- In a racing drone with eight motors, this part closes the clamp over four arm pairs and is the floor of the electronics bay.
- Datum: centre of the craft, x forward.
- From below come M3 screws at (±15.25, ±15.25) and, for the arms, at (±23.5, ±26.6). All are driven with one tool, with nobody holding their upper ends.
- The inner four screws run on upward through the board stack, whose 6.5 mm rubber grommets stand on this part.
- Posts, 5 mm across with M3 threads, stand at (±26.5, ±14) and (-74, ±13).
- A 36 x 16 mm regulator is taped beneath the tail. Its leads and an aerial lead pass through between x = -44 and -70, near the centreline.
- An arm may take 284 N at its motor, 90 mm from its inner screw.
- 100 needed a year, for outdoor use.

Eight screws are driven from below with nobody holding their upper ends, so the plate must hold their threads itself. Sheet 2 mm thick is too thin for a useful M3 thread, so I ream eight 4.2 mm seats for clinch nuts. The screws pull the nuts' flanges down on the plate. Those flanges stand 1.5 mm high, and the board stack's grommets rest on the inner four.

The blank is laser-cut from 6061-T6 and anodised with the nut seats masked. Lobes 14 mm wide follow each arm to 20 mm from its inner screw, so the clamp reaches 6 mm beyond the outer one. Behind them the plate becomes a 37 mm wide tail that ends 5 mm past the rear posts and gives the regulator a flat underside.

A slot 22 x 5 mm with round ends passes the leads. A 16 x 16 mm window under the boards lets air in. The six post holes are plain 3.3 mm clearance.

CAD program (CadQuery, mm):

```python
"""Middle plate."""

from math import cos, dist, radians, sin
import cadquery as cq

M2, M25, M3, M5 = 2, 2.5, 3, 5
CLEAR = {M2: 2.4, M25: 2.7, M3: 3.3, M5: 5.3}
PRESS_NUT_HOLE = 4.2
STACK = 30.5
ARM_ANGLE = 54
ARM_SCREW = 14
PLATE_T = 2
BODY_W = 37
TAIL = -79
WAIST = 22
CENTRE_END = 32
LOBE_S, LOBE_T = 20, 7
POST_X, POST_Y, RAIL_Y, TAIL_POST_X = 26.5, 14, 13, -74
SLOT_X, SLOT_L, SLOT_W = -56, 22, 5  # way for the aerial's and the regulator's leads
CORNERS = {"front right": (1, -1), "front left": (1, 1), "rear left": (-1, 1), "rear right": (-1, -1)}


def arm_point(s, t=0, corner=(1, 1)):
    a = radians(ARM_ANGLE)
    return corner[0] * (STACK / 2 + s * cos(a) - t * sin(a)), corner[1] * (STACK / 2 + s * sin(a) + t * cos(a))


def both_sides(*points):
    return [(x, side * y) for x, y in points for side in (-1, 1)]


def symmetric(half):
    """The corners of one side, followed by their mirror images."""
    return half + [(x, -y, r) for x, y, r in reversed(half)]


def rounded(corners):
    """A polygon of (x, y, corner radius)."""
    outline = cq.Face.makeFromWires(cq.Wire.makePolygon([cq.Vector(x, y, 0) for x, y, r in corners], close=True))
    for x, y, r in corners:
        if r:
            corner = min(outline.Vertices(), key=lambda v: dist((v.X, v.Y), (x, y)))
            outline = outline.fillet2D(r, [corner])
    return outline.outerWire()


STACK_HOLES = [arm_point(0, 0, c) for c in CORNERS.values()]
ARM_HOLES = [arm_point(ARM_SCREW, 0, c) for c in CORNERS.values()]
POSTS = both_sides((POST_X, POST_Y), (TAIL_POST_X, RAIL_Y), (-POST_X, POST_Y))
FRONT_LOBE = [(*arm_point(LOBE_S, -LOBE_T), 4), (*arm_point(LOBE_S, LOBE_T), 5), (arm_point(3, LOBE_T)[0], WAIST, 6)]
LOBES = FRONT_LOBE + [(-x, y, r) for x, y, r in reversed(FRONT_LOBE)]

half = [(CENTRE_END, POST_Y - 5, 3), *LOBES, (1 - CENTRE_END, BODY_W / 2, 5), (TAIL, BODY_W / 2, 5)]
window = cq.Workplane("XY").rect(16, 16).extrude(PLATE_T).edges("|Z").fillet(4)  # air window
slot = cq.Workplane("XY").center(SLOT_X, 0).slot2D(SLOT_L, SLOT_W).extrude(PLATE_T)
plate = cq.Workplane("XY").add(rounded(symmetric(half))).toPending().extrude(PLATE_T).cut(window).cut(slot)
for places, d in ((POSTS, CLEAR[M3]), (STACK_HOLES + ARM_HOLES, PRESS_NUT_HOLE)):
    plate = plate.cut(cq.Workplane("XY").pushPoints(places).circle(d / 2).extrude(PLATE_T))

result = plate
```
